- Holds the top lip of a thin sheet cover along the side of a couch's leg section, three to a side.
- Datum: the outer face of the steel rail it is fixed to, and the rail's top edge. The rail's face is flat from 6 to 41 mm below that edge.
- The underside of the cover's lip lies 37.5 mm above the datum. Its screws, M4, stand 13 mm outside the rail's face.
- The cover's side wall begins 22.5 mm outside the face, so the bracket must end before it.
- A hand that leans on the cover may put 100 N on one screw.
- Make 2400 a year. They are wiped with disinfectant like the rest of the frame.

The screw stands above and outside the rail, so the shortest path is an angle: up the rail's face, then out under the lip.

Thickness comes from the thread. In 4 mm of steel an M4 screw finds more than five turns, so the hole is tapped directly and needs no nut behind a closed cover. A push of 100 N at 13 mm then stresses a 24 mm wide strip to about 20 MPa.

The upright leg is 65 mm long and laps the rail by 27.5 mm, which is room for the welds. The top leg is 20 mm and stops 2.5 mm before the cover's wall. The bend has an inside radius of 4 mm, equal to the thickness.

One laser-cut S355 blank with one bend is used for both sides of the couch, turned round. It is tapped and tumbled, then welded on and powder coated.

The part in CadQuery (millimetres):

```python
"""Cover bracket. Y = 0 is the rail's outer face, and Y points outward. Z = 0 is the underside of the cover's lip, 37.5 above the rail's top edge.
RAIL_Y and COVER_SCREW_Y are measured from the couch's middle."""

import cadquery as cq

RAIL_Y = (268, 298)
COVER_SCREW_Y = 311
COVER_BRACKET_T = 4

bracket = (
    cq.Workplane("YZ")
    .moveTo(20, 0)
    .lineTo(2 * COVER_BRACKET_T, 0)
    .tangentArcPoint((0, -2 * COVER_BRACKET_T), relative=False)
    .lineTo(0, -65)
    .lineTo(COVER_BRACKET_T, -65)
    .lineTo(COVER_BRACKET_T, -2 * COVER_BRACKET_T)
    .tangentArcPoint((2 * COVER_BRACKET_T, -COVER_BRACKET_T), relative=False)
    .lineTo(20, -COVER_BRACKET_T)
    .close()
    .extrude(12, both=True)
    .faces(">Z")
    .workplane(origin=(0, COVER_SCREW_Y - RAIL_Y[1], 0))
    .hole(4)
)

result = bracket
```
